The inner conductor of a short 50 ohm air line takes 10 A rms at 500 V and 13.56 MHz from a flat copper strap to the centre contact of an RF socket. It runs in a 16 mm bore; from the contact's 7 mm shoulder, which has an M4 stub 7 mm long, a PTFE bead, 18.08 mm across with a 7.1 mm hole before it is pressed into its 18 mm seat, lies between 48 and 54 mm, and the strap's face is at 60 mm, held by an M4 screw that enters 6 mm. The conductor is put in through the bead from the strap's end and must keep the bead from creeping out; the strap screw's torque must not reach the socket's contact. The generator uses one, so 600 are made a year.

For 50 ohm in a 16 mm bore the conductor should be 16 / e^(50/60) = 6.95 mm thick. I make it 7 mm, which gives 49.6 ohm, matches the contact's shoulder and still slides through the bead. Pressing the bead into its seat closes the hole by about 0.08 mm, to 7.02 mm, so only 0.01 mm is left all round, and 7 mm is the most that the line may measure after plating.

It is turned from 8 mm brass hexagon bar, and the last 5.5 mm keep the hexagon. A spanner there tightens the line on the contact, and later holds it while the strap's screw is turned. The hexagon is wider than the bead's hole and starts 0.5 mm behind it, so the bead cannot work its way out when the PTFE has relaxed.

Both ends have M4 threads 9 mm deep, so neither the 7 mm stub nor the screw reaches the bottom before the faces meet. The wall round the threads is 1.5 mm.

Brass cuts cleanly on the lathe, and silver plating lowers the resistance of the skin that carries the current. Even bare, the 60 mm would lose only about 0.5 W.

The part in build123d (millimetres):

```python
"""Coupler line."""

from build123d import *

PORT_THREAD = 16
LINE_D = 7
LINE_L = 60
LINE_HEX = 8
LINE_HEAD = 5.5


def behind(screws, grip):
    return [at * Pos(0, 0, -grip) * Rot(180, 0, 0) for at in screws]


def turned(*profile, mode=Mode.ADD):
    """A closed profile of (diameter, z), revolved about z."""
    with BuildSketch(Plane.XZ) as section:
        Polygon(*[(d / 2, z) for d, z in profile], align=None)
    revolve(section.sketch, Axis.Z, mode=mode)


TAP_DRILL, TAP_RUNOUT = {3: 2.5, 4: 3.3, 5: 4.2, 6: 5, PORT_THREAD: 14.5}, 3


def tapped(places, d, depth):
    """Blind threads, with the tap drill's run-out and point below them."""
    core, end = TAP_DRILL[d], depth + TAP_RUNOUT
    with BuildPart() as tool:
        turned((0, 0), (d, 0), (d, -depth), (core, -depth), (core, -end), (0, -end - 0.3 * core))
    with Locations(*places):
        add(tool.part, mode=Mode.SUBTRACT)


def hexagon(across, start, end, mode=Mode.ADD):
    with BuildSketch(Plane.XY.offset(start)) as outline:
        RegularPolygon(across / 2, 6, major_radius=False)
    extrude(outline.sketch, end - start, mode=mode)


with BuildPart() as line:
    turned((0, 0), (LINE_D, 0), (LINE_D, -LINE_L), (0, -LINE_L))
    hexagon(LINE_HEX, -LINE_L, LINE_HEAD - LINE_L)  # to tighten it, and to hold it against the line screw
    tapped([Location()] + behind([Location()], LINE_L), 4, 9)

result = line.part
```
